Welding wire of 0.8 to 1.2 mm, pushed with up to 60 N, has to pass down the middle of a laser printing head to a screwed-on nozzle, and this part carries both wire and nozzle. With heights above the beams' crossing point, the head holds it in an M6 x 1 thread from 136 to 144, under a funnel with a 1.8 mm outlet; below that it hangs free in a 12 mm passage through which argon flows down, and the nozzle, with an M6 x 1 thread 6 mm deep, seats on its end at 27 and reaches down to 6. Three M4 screws at height 50, spaced 120 degrees, push it sideways to shift the nozzle's tip by some 0.2 mm; the yearly need is 80.

This tube is also a spring: it is held at the top and bent a little to centre the nozzle. Moving the tip 0.2 mm takes 0.11 mm at the screws, about 3.4 N. On the thread root at the upper end that gives 3.4 N x 86 mm / 10.3 mm³ = 28 MPa, which brass bears easily.

It is 117 mm long and 6 mm across, with an M6 thread of 8 mm at each end. In the 12 mm passage that leaves 3 mm all round for the argon.

The 2 mm bore passes the thickest wire with 0.8 mm to spare and still keeps a thin one from buckling. It is 58 diameters long, so I chose free-cutting brass, turned and deep-drilled. At the top the bore opens to 3 mm, wider than the funnel's 1.8 mm outlet, and the wire can't catch there. Both outer ends have 0.5 mm chamfers to start the threads.

The model, in CadQuery:

```python
"""Guide tube. Hangs from the head body by its upper thread, set with high-strength threadlocker; the three adjusters bend it to centre the nozzle.
Here z = 0 is the tube's lower end, 27 mm above the beams' crossing point, and z points up to the funnel."""

import cadquery as cq

LEAD_IN = 0.5
GUIDE_D = 6
GUIDE_BORE = 2
GUIDE_Z = 27
FUNNEL_Z = 144

result = (
    cq.Workplane("XY")
    .circle(GUIDE_D / 2)
    .extrude(FUNNEL_Z - GUIDE_Z)
    .edges("%CIRCLE")
    .chamfer(LEAD_IN)
    .faces(">Z")
    .workplane()
    .hole(GUIDE_BORE)
    .faces(">Z")
    .edges(cq.selectors.RadiusNthSelector(0))
    .chamfer(LEAD_IN)
)
```
